- Wedge of a twist lock inside a telescopic pole for a garment hanger. Turning the inner tube draws a slit nut up this wedge, and its fingers grip the outer tube.
- Datum: foot of the inner tube, on its axis; z up, in mm.
- Inner tube: 22 outside, 20 bore, with a 3 mm cross pin at z 12.
- Outer tube: 26 bore. At the top of the travel this part must stop on a sleeve whose end is 23.3 to 25.7 across.
- Slit nut: M8 thread below z -22; fingers from z -22 to -6, with a taper of 6 degrees a side, 21.4 across at z -6.
- Bolt: M8 x 25, 13 across flats, underside of its head at z -15.5. It must not turn in this part.
- Loads: 65 N along the pole, 1 Nm of hand torque. Cone and thread are greased.
- 200,000 a year.

The bolt has to carry the full torque without working loose, so the part is moulded round its hexagon head, in nylon with 30% glass. There is 2 mm of resin over the head and 3.5 mm below it.

The cone follows the fingers' 6 degrees, from 22 mm under the collar to 18.6 mm at z -19. One turn of the M8 thread, 1.25 mm, spreads the fingers by 0.13 mm a side, so a short twist takes up the play.

Above, a hollow plug 20 mm long and 19.6 mm across enters the inner tube, and the pin passes through it. The pin carries the torque. Between plug and cone a collar 3 mm thick and 25.5 mm across takes the axial load on the tube's foot and stops on the sleeve.

The gate sits on a flat 0.8 mm deep in the collar, so its scar cannot scrape the bore.

The model, in OpenSCAD:

```openscad
// Lower cone. Cone and thread get a thin film of stiff PTFE grease, so that the cone turns in the fingers before they slip in the tube.

$fn = 96;
eps = 0.01;

GATE_FLAT = 0.8;
TUBE_WALL = 1;
LOWER = [28, 10, 507];
MIDDLE = [22, 66.5, 526.5];
COLLAR_T = 3;
LOCK_PIN_Z = 12;
PIN_D = 3;
BOLT_Z = -15.5;

// ISO 4017
bolt = 8;
flats = 13;
head = 5.3;
length = 25;

function lean(depth, degrees = 1) = abs(depth) * tan(degrees);

function cone_radius(outer, z) = outer[0] / 2 - TUBE_WALL - 2 - lean(z + COLLAR_T, 6);

// A flat on the +x side of a round of radius r, which keeps the gate's scar clear of the bore round it.
module gate_flat(r, z0, z1) {
    translate([r, 0, (z0 + z1) / 2])
        cube([2 * GATE_FLAT, 2 * r, abs(z1 - z0) + 2 * eps], center = true);
}

module cone_body(outer, inner) {
    collar = outer[0] / 2 - TUBE_WALL - 0.25;
    seat = inner[0] / 2 - TUBE_WALL - 0.2;
    bore = seat - 2.3;
    floor_z = BOLT_Z + head + 2;

    difference() {
        rotate_extrude()
            polygon([
                [0, floor_z],
                [bore - lean(20 - floor_z, 0.6), floor_z],
                [bore, 20],
                [seat - 0.22, 20],
                [seat, 0],
                [collar, 0],
                [collar, -COLLAR_T],
                [cone_radius(outer, -COLLAR_T), -COLLAR_T],
                [cone_radius(outer, -19), -19],
                [0, -19],
            ]);
        gate_flat(collar, 0, -COLLAR_T);
        translate([0, 0, LOCK_PIN_Z])
            rotate([90, 0, 0])
                cylinder(d = PIN_D, h = 40, center = true);
    }
}

module make_bolt(d) {
    cylinder(d = flats / cos(30), h = head, $fn = 6);
    translate([0, 0, -length])
        cylinder(d = d, h = length + eps);
}

difference() {
    cone_body(LOWER, MIDDLE);
    translate([0, 0, BOLT_Z])
        make_bolt(bolt);
}
```
